We need the elbow-side end plate for the drive frame of a hand orthosis. Eight shape memory springs, at 90 °C, hang from it and pull it toward the wrist with 90 N in all.

Datum: the base plate's elbow end, top face, centreline.
- Base: acrylic, 3 mm thick, with two 3.4 mm holes 4 mm in from its end, at ±18 mm, for M3 × 10 screws from below, with 0.5 mm washers.
- Eight 4 mm ground rods pass through at ±6 and ±30 mm, 14 and 23 mm up.
- Eight M2 screw eyes, thread 7 mm, face the wrist at ±13 and ±23 mm, 9 and 19 mm up.
- Two cable clips, 3 mm thick under the screw head, with M3 × 10 screws and 0.5 mm washers, 3 mm in from the end: one on top at the centre, one on the little-finger side, 6 mm up.

Room: from 3 mm beyond the base's end to 10 mm inside it, 80 mm wide, 35 mm high. A camera must see through it. Ten a year.

The plate has to be clear and hold many small threads, so I cut it from 10 mm acrylic. That takes the eyes' 7 mm threads with 3 mm to spare. At ten a year a laser blank is enough, with the rod seats then reamed to 4.03 mm and the other holes tapped.

The face is 74 × 28 mm, which leaves 3 mm above the upper rod holes. The foot is milled to leave a lip, 2 × 2 mm, that hangs over the base's end. The lip squares the plate and takes the 90 N directly.

The pull acts about 15 mm above the lip and tilts the plate about its inner edge, 4 mm from the screws. If the rods don't help, each screw holds 90 × 15 / 4 / 2 = 170 N. Over 6.5 mm of thread that is about 3 MPa in shear.

The base screws rise midway between two columns of eye holes. The side clip's hole passes 4.5 mm below the outer rod.

The model, in FreeCAD:

```python
"""Elbow plate.

The origin is the middle of the outer 74 x 28 face, 2 mm beyond the base's end and 14 mm above its top face.
X runs toward the little finger, Y up from the base, Z toward the wrist.
"""

import FreeCAD as App
import Part
from FreeCAD import Vector

BASE_T = 3
PLATE_W, PLATE_H, PLATE_T, PLATE_R = 74, 28, 10, 2
LIP = 2  # under the plate; it butts against the base's end and squares the plate
PULL_Z = BASE_T + PLATE_H / 2  # the middle of the spring banks, and the lower rods, above the base's underside
CHANNEL_Y = {"A": 18, "B": -18}
ROD_PITCH_Y, ROD_PITCH_Z = 24, 9
ROD_SEAT_D = 4.03
HOLE_CHAMFER = 0.3
ELBOW_SCREW_Y = 18
FRAME_SCREW_D = 3
FRAME_TAP_DEPTH, FRAME_DRILL_DEPTH, FRAME_DRILL_D = 7.5, 9, 2.5
EYE_PITCH_Y, EYE_PITCH_Z = 10, 10
EYE_THREAD = 2
CLIP_SIDE_Z = 9  # the screw of B's clip, in the plate's side, above the base's underside; A's stands in the middle of the plate's top


def grid(pitch_x, pitch_y):
    return [(sx * pitch_x / 2, sy * pitch_y / 2) for sy in (-1, 1) for sx in (-1, 1)]


def both_channels(points):
    return [(CHANNEL_Y[c] + x, y) for c in "AB" for x, y in points]


ROD_HOLES = [(y, z + ROD_PITCH_Z / 2) for y, z in grid(ROD_PITCH_Y, ROD_PITCH_Z)]
EYE_HOLES = grid(EYE_PITCH_Y, EYE_PITCH_Z)
FOOT_MIDDLE = (LIP + PLATE_T) / 2
# the mouth of each screw hole and its direction into the plate
CLIP_SEATS = {
    "A": (Vector(0, PLATE_H / 2, PLATE_T / 2), Vector(0, -1, 0)),
    "B": (Vector(PLATE_W / 2, CLIP_SIDE_Z - PULL_Z, PLATE_T / 2), Vector(-1, 0, 0)),
}


def flared_hole(d, flare):
    """The room of a hole through the plate, chamfered at both mouths."""
    points = [(0, 0), (d / 2 + flare, 0), (d / 2, flare), (d / 2, PLATE_T - flare), (d / 2 + flare, PLATE_T), (0, PLATE_T), (0, 0)]
    profile = Part.Face(Part.makePolygon([Vector(x, 0, z) for x, z in points]))
    return profile.revolve(Vector(0, 0, 0), Vector(0, 0, 1), 360)


def end_plate(screw_y, clip_seats=()):
    seat = flared_hole(ROD_SEAT_D, HOLE_CHAMFER)
    plate = Part.makeBox(PLATE_W, PLATE_H, PLATE_T, Vector(-PLATE_W / 2, -PLATE_H / 2, 0))
    top_corners = [
        e for e in plate.Edges
        if abs(e.CenterOfMass.y - PLATE_H / 2) < 1e-6 and abs(e.CenterOfMass.z - PLATE_T / 2) < 1e-6
    ]
    plate = plate.makeFillet(PLATE_R, top_corners)
    lip = Part.makeBox(PLATE_W, LIP, LIP, Vector(-PLATE_W / 2, -PLATE_H / 2 - LIP, 0))
    plate = plate.fuse(lip).removeSplitter()

    holes = [seat.translated(Vector(x, y, 0)) for x, y in both_channels(ROD_HOLES)]
    foot_seats = [(Vector(side * screw_y, -PLATE_H / 2, FOOT_MIDDLE), Vector(0, 1, 0)) for side in (-1, 1)]
    for point, direction in [*foot_seats, *clip_seats]:
        tap = Part.makeCylinder(FRAME_SCREW_D / 2, FRAME_TAP_DEPTH, point, direction)  # M3
        drill = Part.makeCylinder(FRAME_DRILL_D / 2, FRAME_DRILL_DEPTH, point, direction)
        holes.append(tap.fuse(drill))
    return plate.cut(holes)


blank = end_plate(ELBOW_SCREW_Y, CLIP_SEATS.values())
plate = blank.cut([
    Part.makeCylinder(EYE_THREAD / 2, PLATE_T, Vector(x, y, 0))  # M2
    for x, y in both_channels(EYE_HOLES)
])

result = plate
Part.show(result)
```
